Each of a stainer's two water valves is carried on its own small plate at the rear panel. 300 plates a year. Datum: the plate's centre, X along the valve.

- The panel has a 72 x 72 mm window behind both plates, which sit one above the other 39.5 mm apart. M3 threads are at X ±41, Y ±13.5.
- The plates lie in a housing opening 98 mm wide.
- The valve hangs behind, on two M3 studs at (15, 7.5) and (-2.5, -6.5).
- Its G1/4 port is at (-22.5, 0). A hose coupling screws in from outside and must press its 17 mm seal directly on the valve.
- The valve must be adjustable by 2 mm either way along X.
- Plugging in a hose pushes with 20 N.
- Drips of tap water.

Drips and a 20 N push ask little of this part: 1.5 mm stainless steel 304, laser-cut flat and tumbled, without coating.

It is 94 x 39 mm. That leaves 2 mm at each side of the housing's opening and 0.5 mm between the two plates.

The port is a slot 23 x 19 mm. The 17 mm seal passes through it to the valve's own face, so the plate is not part of the water joint. The stud holes are slots 12 x 3.4 mm. Together they let the valve shift by 3 mm either way before its nuts are tightened.

The port slot leaves the weakest section, 20 mm of width. Even if the 20 N acted at mid-span between the screws, the moment would be 20 x 82 / 4 = 410 N mm and the stress 410 / 7.5 = 55 MPa, about a quarter of the steel's yield.

The part in build123d (millimetres):

```python
"""Valve plate."""

from build123d import *

CUT = Mode.SUBTRACT
CLEAR = {2.5: 2.7, 3: 3.4, 4: 4.5, 5: 5.5, 6: 6.6}  # clearance holes


def grid(dx, dy, x=0, y=0):
    return [(x + i * dx / 2, y + j * dy / 2) for i in (-1, 1) for j in (-1, 1)]


PLATE = (94, 39)
PLATE_T = 1.5
PLATE_SCREWS = grid(82, 27)
PORT_X = -22.5
VALVE_STUDS = [(15, 7.5), (-2.5, -6.5)]


def holes(points, d):
    """Round holes in the sketch that is being drawn."""
    with Locations(*points):
        Circle(d / 2, mode=CUT)


with BuildPart() as p:
    with BuildSketch():
        RectangleRounded(*PLATE, 1)
        holes(PLATE_SCREWS, CLEAR[3])
        with Locations((PORT_X, 0)):
            SlotOverall(23, 19, mode=CUT)
        with Locations(*VALVE_STUDS):
            SlotOverall(12, CLEAR[3], mode=CUT)
    extrude(amount=PLATE_T)

result = p.part
```
